The moving half of a small toothed clip: a finger presses one end and the other end lifts off the work.

Datum: the rivet's axis, x toward the tip.
- Rivet: 2 mm, through both parts.
- Fixed jaw: a channel 6.5 mm wide inside at the rivet, with its floor 4.2 mm below. Its teeth are on the edges of its side walls, 2.6 mm below the axis, from x 10 to 21, pitch 2.2 mm, height 0.8 mm. The walls are 6 mm apart outside at the tip.
- Spring: a coil of 1 mm wire round the rivet, 7 mm across and 4.5 mm long. One leg pushes up on this part behind the rivet. Moment 78 N·mm shut, 130 N·mm open.
- The tip must open at least 5 mm, for no more than 12 N of finger force, and then come to a firm stop.
- 200,000 a year.

A folded channel is stiff in thin strip, and its side walls give two rows of teeth to meet the jaw's. It is hard-rolled 0.61 mm steel of S355 strength, made in a progressive die and nickel plated.

Outside it is 5.9 mm wide, which leaves 0.3 mm each side in the jaw. Inside, 4.7 mm houses the spring's coil, and the roof takes the spring's leg. Five teeth repeat the jaw's pitch and height.

The finger pad is centred 13 mm behind the rivet, so opening takes 130/13 = 10 N. It is a flat disc 5.8 mm across, with a small hole at its centre. The roof is built level; shut, the lever sits 13° nose down, which raises the pad for the finger.

Behind the rivet the walls run down to a heel. After 20° the heel meets the jaw's floor and stops the lever, with the tip about 7 mm open.

The model, in FreeCAD:

```python
"""Clip lever."""

import math

import FreeCAD as App
import Part
from FreeCAD import Vector

CLIP_T = 0.61
CLIP_R = 0.5
RIVET_HOLE = 2.1
JAW_TIP = 21.5
BITE_Z = -2.6
LEVER_TOP, LEVER_HALF, LEVER_SLOPE, PAD_X, PAD_R, PAD_HOLE = 3.9, 2.95, 13, -13, 2.9, 1.4
TOOTH_PITCH, TOOTH_H, TEETH = 2.2, 0.8, 5


def polar(r, degrees):
    return r * math.cos(math.radians(degrees)), r * math.sin(math.radians(degrees))


def teeth():
    """The line along which the jaws meet, from the tip back."""
    return [(JAW_TIP - 0.5 - k * TOOTH_PITCH / 2, BITE_Z + TOOTH_H * (0.5 - k % 2)) for k in range(2 * TEETH + 1)]


def in_lever(x, z):
    return polar(math.hypot(x, z), math.degrees(math.atan2(z, x)) + LEVER_SLOPE)


LEVER_WALL = [in_lever(JAW_TIP - 0.2, BITE_Z + TOOTH_H / 2 + 0.02), *[in_lever(x, z + 0.02) for x, z in teeth()[:-1]], in_lever(10, BITE_Z + 1.2), (6, 0.8), (2.5, -2.3), (-2.4, -3.93), (-3.9, -3.74), (-5.8, 1.8), (PAD_X + PAD_R + 0.1, 2)]


def side_wall(outline, floor, up):
    """One wall of a clip's channel with its bend; the bend starts at y = 0."""
    outer, (x0, x1) = CLIP_R + CLIP_T, (outline[0][0], outline[-1][0])
    bend_z = floor + up * outer

    points = [Vector(x, CLIP_R, z) for x, z in [*outline, (x1, bend_z), (x0, bend_z), outline[0]]]
    wall = Part.Face(Part.makePolygon(points)).extrude(Vector(0, CLIP_T, 0))

    def bend_point(r, degrees):
        y, z = polar(r, degrees)
        return Vector(x1, y, bend_z + z)

    a, b, c = [bend_point(outer, -up * angle) for angle in (0, 45, 90)]
    d, e, f = [bend_point(CLIP_R, -up * angle) for angle in (90, 45, 0)]
    profile = Part.Wire([
        Part.Arc(a, b, c).toShape(),
        Part.LineSegment(c, d).toShape(),
        Part.Arc(d, e, f).toShape(),
        Part.LineSegment(f, a).toShape(),
    ])
    bend = Part.Face(profile).extrude(Vector(x0 - x1, 0, 0))
    return wall.fuse(bend)


LEVER_SIDE = LEVER_HALF - CLIP_R - CLIP_T

side = side_wall(LEVER_WALL, LEVER_TOP, -1)
sides = [
    side.translated(Vector(0, LEVER_SIDE, 0)),
    side.mirror(Vector(0, 0, 0), Vector(0, 1, 0)).translated(Vector(0, -LEVER_SIDE, 0)),
]

top_z = LEVER_TOP - CLIP_T
top = Part.makeBox(LEVER_WALL[0][0] - PAD_X, 2 * LEVER_SIDE, CLIP_T, Vector(PAD_X, -LEVER_SIDE, top_z))
top = top.fuse(Part.makeCylinder(PAD_R, CLIP_T, Vector(PAD_X, 0, top_z)))  # thumb pad
top = top.cut(Part.makeCylinder(PAD_HOLE / 2, CLIP_T, Vector(PAD_X, 0, top_z)))

rivet_hole = Part.makeCylinder(RIVET_HOLE / 2, 2 * LEVER_HALF, Vector(0, -LEVER_HALF, 0), Vector(0, 1, 0))

result = top.multiFuse(sides).cut(rivet_hole).removeSplitter()
Part.show(result)
```
